Seal a vacuum fan to the open box it draws from. The fan's flat plate and the box's rim are both 50 x 67.4 mm outside, and the rim is 2.6 mm wide. Three posts of 4.6 mm diameter hold the two exactly 1.6 mm apart, and a screw through each draws the plate, which is 1.6 mm of plastic, down on it. Measured (forward, left) from the middle of the fan's 32 mm inlet, the posts stand at (-25.4, -26.8), (-25.4, 32.2) and (16.2, 32.2), and the rim spans -29.6 to 20.4 and -31 to 36.4. Suction reaches 40 kPa, and the fan's vibration should not pass straight into the box. Fitting is by hand, for 200,000 robots a year.

The gap is fixed at 1.6 mm, so the sheet's thickness sets the squeeze: 2 mm is pressed by a fifth. Solid NBR is too stiff for that. At 60 Shore A it pushes back with about 1 MPa, some 580 N over the rim's 583 mm², and bows the plate between its three screws. So I chose firm closed-cell NBR sponge, also 2 mm thick: at about 0.06 MPa it pushes with only 35 N, and follows the rim.

A frame as narrow as the 2.6 mm rim would be limp and hard to place by hand. I cut a whole sheet instead, with a steel-rule die, and open it only where needed. Three 4.8 mm holes drop over the posts and locate it. A 34 mm hole leaves 1 mm round the inlet, so the rubber's edge stays out of the air stream.

The outline is 0.6 mm larger than the rim on every side, so the rim stays covered if the sheet lies slightly off. If the motor sat rigidly in the fan's casing, the posts would pass its vibration straight into the box, since the plate is screwed hard against them; the rubber damps only the rim. This sheet alone can't meet that need. Rubber rings on posts this thin would be crushed, since 40 kPa over the box's 44.8 x 62.2 mm mouth pulls the plate down with about 110 N. I therefore ask the fan's designer for one with its motor and impeller held in rubber inside its casing, soft enough that they resonate on it at no more than a third of the fan's lowest running speed. The casing then gets at most about 1/(3² - 1), or an eighth, of their shaking force. With such a fan the need is met; with a rigidly built one it is missed. The plate stays screwed hard to the posts, which keeps the gap at 1.6 mm.

The model, in FreeCAD:

```python
"""Fan gasket. x is forward, y is left and z is up from the box's rim; the origin lies 10 ahead and 61 to the left of the inlet's middle, which is at FAN."""

import FreeCAD as App
import Part
from FreeCAD import Vector

FAN_RUBBER = 2  # free thickness of the firm closed-cell NBR sponge
FAN = (-10, -61)
DUCT = (-39.6, 10.4, -92, -24.6)
FAN_SCREWS = [(-35.4, -87.8), (-35.4, -28.8), (6.2, -28.8)]


def rect(x0, x1, y0, y1, height, r):
    """A plate from z = 0 with rounded upright corners."""
    plate = Part.makeBox(x1 - x0, y1 - y0, height, Vector(x0, y0, 0))
    return plate.makeFillet(r, [e for e in plate.Edges if e.BoundBox.ZLength > height / 2])


def disc(d, x, y):
    """A cutter that passes through the whole gasket."""
    return Part.makeCylinder(d / 2, FAN_RUBBER + 2, Vector(x, y, -1))


gasket = rect(DUCT[0] - 0.6, DUCT[1] + 0.6, DUCT[2] - 0.6, DUCT[3] + 0.6, FAN_RUBBER, 4)
gasket = gasket.cut([disc(34, *FAN)] + [disc(4.8, x, y) for x, y in FAN_SCREWS])

result = gasket
Part.show(result)
```
